Pupils see this cover as the robot's left shoe; it hides the ankle's metalwork and takes kicks and scrapes. It stands on a sole whose top is 25.5 mm below the ankle's roll axis. From the point under that axis the sole runs 47 back, 76 forward, 18 inboard and 57 outboard. Screws of 2.2 mm come up through it at 60 forward, 0 and 36 outboard, and at 34 back, 2 inboard and 31 outboard, each in a 4.1 mm counterbore 1 deep. The ankle housing, 32 thick front to back, rolls 25° both ways and reaches 41 outboard and 18.4 inboard of the axis. A bracket with its screws fills 23.7 back to 21.8 forward, from 11.8 inboard to 28 outboard, and its cheeks rise to 37.3 above the sole. The shoe should look like a shoe, with a glossy surface. 3,000 a year are wanted.

A glossy, rounded shoe suits black ABS, injection-moulded in a polished tool, with a 1.8 mm wall. The cover is 120.5 long, about 72 wide and, without its tongue and heel tab, up to about 28 high, and stays 1.4 inside the sole's rim, so that the sole meets obstacles first.

The opening follows what moves in it: from 24.6 behind the axis to 24.2 in front, and from 13.2 inboard to 42.2 outboard, where it clears the housing by about 1 mm. Its edge runs down to the sole as a wall of about 1.4 mm, which stiffens the rim and closes off the hollow toe.

The rim alone would not hide all the metalwork: the bracket's cheeks stand 10 to 14 mm above it in front and behind. A tongue in front and a tab at the heel therefore rise to 38 above the sole, along the cheeks' outline. They are about 2 thick at the rim and 1.3 at the top, and clear the bracket and its screws by more than 1. From the side, the cheeks' edges still show in the opening. The bracket's designer is asked to anodise it black, so that they catch the eye less.

The housing's inboard end reaches past the shoe's side, at 18.4 against 16.6. That side is therefore cut down to 5.5 above the sole over a width of 34.8. If the opening kept to 13.2 inboard along this cut, the side and the opening's wall would run together, 3.4 thick, with a slit between them that is at most 0.14 wide and about 3 deep. No tool can form that slit, and so thick a strip may sink under the gloss. Along the cut the opening therefore reaches 14.6 inboard, which leaves a single wall, 1.5 to 2 thick. For about 5 at each end of the cut, side and wall still run together, up to 3.3 thick, and the gloss may sink there.

Four posts with spigots take the screws from below, so none shows. Raised laces, 0.7 high, are moulded on.

CAD program (CadQuery, mm):

```python
"""Foot cover left."""

import math
import cadquery as cq

WALL = 1.8
DRAFT = 1.2  # degrees, on skins
RIB_DRAFT = 0.55  # degrees, on ribs, posts and pockets
PILOT_D = 1.7
POST_D = 4.6
SPIGOT_D = 4
SPIGOT = 1
PILOT_REACH = 17.5  # as far as a core pin may stand
FOOT_ROWS = [(-46, -14.5, 43, 19, 20, 28, 16), (-28, -16.3, 49, 23.5, 23, 33, 20), (0, -16.6, 53.5, 27, 26, 42, 24), (25, -16.3, 55.2, 27.6, 27, 46, 25), (42, -15.6, 55, 21.6, 25, 41, 19.5), (57, -14.4, 53, 15.4, 21, 30, 13), (74.5, -12.5, 49.5, 11.5, 16, 21, 10)]
FOOT_ENDS = (19, 22, 16), (22, 31, 10.5)
FOOT_WINDOW = [(-24.6, -13.2, 3), (24.2, -13.2, 3), (24.2, 42.2, 6), (-24.6, 42.2, 6)]
FOOT_SCALLOP, FOOT_SCALLOP_Z = [(-17.4, -22, 0), (17.4, -22, 0), (17.4, -9, 0), (-17.4, -9, 0)], 5.5
FOOT_SILL = [(-17, -14.6, 0), (17, -14.6, 0), (17, -9, 0), (-17, -9, 0)]  # widens the opening along the scallop, where a single wall stays
BRACKET_CHEEK = [(-11.8, 5, 0), (28, 5, 0), (28, 24, 6), (-11.8, 45.1, 11.8)]  # its outline: across the foot, and up from the sole
TONGUES, TONGUE_OVER = [(24.5, 27), (-27.4, -24.9)], 0.7  # in front and at the heel; how far they reach past the cheeks
LACE_Y, LACE_HALF, LACES, LACE_RISE = 15, 10.5, (39, 45.5, 52), 0.7
FOOT_SCREWS = [(60, 0), (60, 36), (-34, -2), (-34, 31)]


def tan(degrees):
    return math.tan(math.radians(degrees))


def through(rows):
    """The curve through rows (x, values ...) that never overshoots them."""
    xs = [r[0] for r in rows]
    rates = [[(v - u) / (b[0] - a[0]) for u, v in zip(a[1:], b[1:])] for a, b in zip(rows, rows[1:])]
    slopes = [rates[0], *([2 * p * q / (p + q) if p * q > 0 else 0 for p, q in zip(a, b)] for a, b in zip(rates, rates[1:])), rates[-1]]

    def at(x):
        k = min(max(sum(v <= x for v in xs) - 1, 0), len(rows) - 2)
        h = xs[k + 1] - xs[k]
        t = min(max((x - xs[k]) / h, 0), 1)
        return [(1 + 2 * t) * (1 - t) ** 2 * a + t * (1 - t) ** 2 * h * p + t * t * (3 - 2 * t) * b + t * t * (t - 1) * h * q
                for a, b, p, q in zip(rows[k][1:], rows[k + 1][1:], slopes[k], slopes[k + 1])]

    return at


def stations(rows, ends, wall=0.0):
    """Evenly spaced sections (x, y0, y1, height, three corner sizes, lean along x) of a body inset by wall, its ends rounded."""
    at, first, last = through(rows), rows[0][0] + wall, rows[-1][0] - wall
    ball = [(wall * math.sin(k * math.pi / 16), wall * math.cos(k * math.pi / 16)) for k in range(-6, 7)]
    fine = []
    for k in range(241):
        x = first + (last - first) * (1 - math.cos(k * math.pi / 240)) / 2
        near = [(at(x + dx), dy) for dx, dy in ball]
        sizes = [min(way * r[i] - dy for r, dy in near) for i, way in enumerate((-1, 1, 1))]
        corners, lean = [max(r - wall, 0.5) for r in at(x)[3:]], 0
        for way, depth, radii in ((1, x - first, ends[0]), (-1, last - x, ends[1])):
            for i, r in enumerate(max(r - wall, 0.5) for r in radii):
                left = math.sqrt(r * r - max(r - depth - 0.07, 0) ** 2)
                sizes[i] -= r - left
                share = min(corners[i] / r, 1)
                corners[i] += (left / r - 1) * r * share ** 3 if share < 1 else left - r
            lean += way * max(1 - depth / max(*radii, 6), 0)
        across = (1 + ((corners[0] + corners[1]) / (0.92 * (sizes[0] + sizes[1]))) ** 8) ** (-1 / 8)
        rise = (1 + (corners[2] / (0.9 * sizes[2])) ** 8) ** (-1 / 8)
        fine.append((x, -sizes[0], sizes[1], sizes[2], corners[0] * across, corners[1] * across, corners[2] * rise, lean))
    run = [0]
    for a, b in zip(fine, fine[1:]):
        run.append(run[-1] + math.hypot(b[0] - a[0], max(abs(v - u) for u, v in zip(a[1:4], b[1:4]))))
    count, along = min(max(round(run[-1] / 2.6), 20), 44), through([(s, *f) for s, f in zip(run, fine)])
    return [along(run[-1] * k / count) for k in range(count + 1)]


def arch(poles):
    """The smooth cubic curve drawn by ten poles, as a spline through its eight knots."""
    weights = [(3, 7, 2), *[(2, 8, 2)] * 4, (2, 7, 3)]
    inner = [(poles[k] * a + poles[k + 1] * b + poles[k + 2] * c) * (1 / 12) for k, (a, b, c) in enumerate(weights, 1)]
    tangents = [(poles[1] - poles[0]) * 3, (poles[-1] - poles[-2]) * 3]
    return cq.Edge.makeSpline([poles[0], *inner, poles[-1]], tangents=tangents, parameters=[float(k) for k in range(8)], scale=False)


def body(rows, ends, wall=0.0):
    """A drafted half body on z = 0, lofted through rows; with wall, the room inside it, open below."""
    sections, floor, slope = [], -1.0 if wall > 0 else 0.0, tan(DRAFT)
    for x, y0, y1, h, r0, r1, rise, lean in stations(rows, ends, wall):
        sides = [[(y + way * (inset + slope * z), z) for inset, z in ((0, floor - 1), (0, h - rise), (0, h - 0.57 * rise), (0.57 * r, h), (r, h))]
                 for y, way, r in ((y0, 1, r0 - slope * h), (y1, -1, r1 - slope * h))]
        points = [cq.Vector(x + lean * slope * z, y, z) for y, z in sides[0] + sides[1][::-1]]
        sections.append(cq.Wire.assembleEdges([arch(points), cq.Edge.makeLine(points[-1], points[0])]))
    below = cq.Solid.makeBox(800, 800, 5, cq.Vector(-400, -400, floor - 5))
    return cq.Workplane(obj=cq.Solid.makeLoft(sections).cut(below).Solids()[0])


def outline(points, grow=0.0, z=0.0):
    """The closed outline through corners (x, y, radius), counterclockwise, moved outward by grow."""
    corners = [cq.Vector(p[0], p[1], z) for p in points]
    edges, ends = [], []
    for k, corner in enumerate(corners):
        a, b = (corner - corners[k - 1]).normalized(), (corners[(k + 1) % len(corners)] - corner).normalized()
        bend = math.atan2(a.cross(b).z, a.dot(b))
        tip = corner + cq.Vector(a.y + b.y, -a.x - b.x, 0) * (grow / (1 + a.dot(b)))
        r = points[k][2] and max(points[k][2] + grow, 0.2)
        reach = r * math.tan(bend / 2)
        ends.append((tip - a * reach, tip + (b - a).normalized() * (r / math.cos(bend / 2) - r), tip + b * reach))
    for k, (start, middle, end) in enumerate(ends):
        if (start - ends[k - 1][2]).Length > 1e-6:
            edges.append(cq.Edge.makeLine(ends[k - 1][2], start))
        if points[k][2]:
            edges.append(cq.Edge.makeThreePointArc(start, middle, end))
    return cq.Wire.assembleEdges(edges)


def prism(points, z0, z1, grow=0.0, draft=RIB_DRAFT):
    """An outline, true at z0, drawn to z1; with a positive draft it narrows toward +z."""
    base = outline(points, grow, z0)
    if draft:
        block = cq.Solid.makeLoft([base, outline(points, grow - (z1 - z0) * tan(draft), z1)], True)
    else:
        block = cq.Solid.extrudeLinear(base, [], cq.Vector(0, 0, z1 - z0))
    return cq.Workplane(obj=block)


def rect(x0, y0, x1, y1, r=0.0):
    return [(x0, y0, r), (x1, y0, r), (x1, y1, r), (x0, y1, r)]


def peg(x, y, d, z0, z1, draft=RIB_DRAFT):
    """A round of diameter d at z0, drawn to z1; with a positive draft it narrows toward +z."""
    low, high = sorted([(z0, d / 2), (z1, d / 2 - (z1 - z0) * tan(draft))])
    base = cq.Plane(origin=(x, y, low[0]), xDir=(0.6, 0.8, 0), normal=(0, 0, 1))
    return cq.Workplane(obj=cq.Solid.makeCone(low[1], high[1], high[0] - low[0]).moved(cq.Location(base)))


def foot_form(wall=0.0):
    return (
        body(FOOT_ROWS, FOOT_ENDS, wall)
        .cut(prism(FOOT_WINDOW, -2, 40, 0.8 * wall, -RIB_DRAFT), clean=False)
        .cut(prism(FOOT_SCALLOP, FOOT_SCALLOP_Z - wall, 40, 0.8 * wall, -DRAFT), clean=False)
        .cut(prism(FOOT_SILL, -2, 40, 2 * wall, -RIB_DRAFT), clean=False)  # in the room it is longer, so that no slit stays behind the side
    )


def post(x, y):
    """The boss for a screw's thread."""
    return peg(x, y, POST_D, -2, 60, -RIB_DRAFT)


def spigot(x, y):
    return peg(x, y, SPIGOT_D, 0.5, -SPIGOT, -3)


def cored(room, x, y):
    """The pilot that cores a post up to the ceiling of the room, or as far as a pin may stand."""
    inside = cq.Edge.makeLine(cq.Vector(x, y, 0), cq.Vector(x, y, 60)).intersect(room.val())
    ceiling = max(v.Z for v in inside.Vertices())
    return peg(x, y, PILOT_D + 0.1, -2, min(ceiling - 0.7, PILOT_REACH))


def tongue(x0, x1):
    """A blade from x0 to x1 that hides a cheek of the bracket; it narrows upward."""
    cheek = prism(BRACKET_CHEEK, -30, 30, TONGUE_OVER, 0).val().moved(cq.Location(cq.Plane.named("YZ")))
    return prism(rect(x0, -12.4, x1, 30), 10, 40, 0, DRAFT).intersect(cq.Workplane(obj=cheek))


def foot_cover():
    form, hollow = foot_form(), foot_form(WALL)
    room = hollow
    for p in FOOT_SCREWS:
        room = room.cut(post(*p), clean=False)

    part = form
    laces = [rect(x - 1.7, LACE_Y - LACE_HALF, x + 1.7, LACE_Y + LACE_HALF, 1.6) for x in LACES] + [rect(FOOT_WINDOW[1][0] + 1, LACE_Y - LACE_HALF, LACES[0] - 4.6, LACE_Y + LACE_HALF, 3)]
    raised, sunk = form.translate((0, 0, LACE_RISE)), form.translate((0, 0, -LACE_RISE))
    for lace in laces:
        part = part.union(prism(lace, 8, 35, 0, 0).intersect(raised, clean=False).cut(sunk, clean=False), clean=False)
    for x in TONGUES:
        part = part.union(tongue(*x), clean=False)
    part = part.cut(room, clean=False)
    for p in FOOT_SCREWS:
        part = part.union(spigot(*p), clean=False)
    for p in FOOT_SCREWS:
        part = part.cut(cored(hollow, *p), clean=False)
    return part


result = foot_cover()
```
